- A charging station reads a resistor through this pin, to learn what current the plug's cable can carry. The signal is under 20 mA.
- Measured back from the plug's face, the station's contact needs a 3 mm round pin from 4 mm on.
- The pin sits in the plug's nose: a 10 mm bore to 29 mm, then a 4.55 mm bore to a flat seat at 35 mm, whose mouth opens to 5.25 mm. A 3 × 1 mm O-ring has to keep rain from passing.
- A retainer plate is screwed on behind, with its front at 37 mm and a 1.7 mm hole.
- The resistor's circuit board lies from 42 to 43.6 mm. The pin is soldered into its 1.7 mm hole, on the rear side.
- Plugging in pushes the pin backward; the solder must not bear that.
- Outdoor use, −25 to +40 °C; 20,000 a year.

The current is tiny, so the sizes follow from sealing, holding and soldering. As nothing is crimped, the pin can be free-cutting C360 brass, turned from bar and silver plated.

A collar 6 mm across and 2 mm thick fills the space between the nose's seat and the retainer. Behind it the pin drops to a 1.5 mm tail, so the collar overlaps the retainer's hole by (6 − 1.7) / 2 = 2.15 mm all round. The push of plugging in goes there and not into the solder.

The tail ends at 45 mm. That is 1.4 mm past the board, enough for a solder fillet, and its chamfered end finds the hole.

A 4.35 mm land guides the pin in the 4.55 mm bore. The O-ring's groove is cut down to 3 mm, which leaves (4.55 − 3) / 2 = 0.78 mm for the 1 mm cord, a squeeze of 22%.

The model, in FreeCAD:

```python
"""Proximity pin."""

import math
import FreeCAD as App
import Part
from FreeCAD import Vector

DRAFT = 0.6
BORE_DEPTH = 29
PIN_SEAT = 35
COLLAR = 2
PIN_BACK = 4
GROOVE_AT = 3
PILOT_PIN = (3, 4.35, 3, 1.3, 6, 1.5, 8)
BARREL_BORE, BARREL_DEPTH = 3.6, 8  # for pins that are crimped; this one is soldered and has no barrel


def slope(length, angle=DRAFT):
    return length * math.tan(math.radians(angle))


def turned(profile, angle=360):
    """A body of revolution about z from (radius, z) corners."""
    points = [Vector(r, 0, z) for r, z in profile]
    face = Part.Face(Part.makePolygon(points + points[:1]))
    return face.revolve(Vector(0, 0, 0), Vector(0, 0, 1), angle)


def pin_profile(sizes, short=0):
    """From the tip to the tail's end; z = 0 is the collar's front face."""
    pin, land, groove, width, collar, tail, length = sizes
    tip, floor, lead = PIN_SEAT - PIN_BACK - short, PIN_SEAT - BORE_DEPTH, pin / 8
    return [(pin / 2 - lead, tip), (pin / 2, tip - 2 * lead), (pin / 2, floor), (land / 2 - 0.2, floor), (land / 2, floor - 0.4),
            (land / 2, GROOVE_AT + width / 2), (groove / 2, GROOVE_AT + width / 2), (groove / 2, GROOVE_AT - width / 2), (land / 2, GROOVE_AT - width / 2),
            (land / 2, 0), (collar / 2, 0), (collar / 2, -COLLAR), (tail / 2, -COLLAR), (tail / 2, -COLLAR - length + 0.2), (tail / 2 - 0.2, -COLLAR - length)]


def drilled(d, mouth, bottom):
    """A drilled hole with its 118 degree point."""
    return turned([(0, mouth), (d / 2, mouth), (d / 2, bottom), (0, bottom + math.copysign(slope(d / 2, 31), bottom - mouth))])


sizes = PILOT_PIN
short = 0
barrel = False

profile = pin_profile(sizes, short)
tip, end = profile[0][1], profile[-1][1]
pin = turned([(0, tip), *profile, (0, end)])
if barrel:
    pin = pin.cut(drilled(BARREL_BORE, end, end + BARREL_DEPTH))

result = pin
Part.show(result)
```
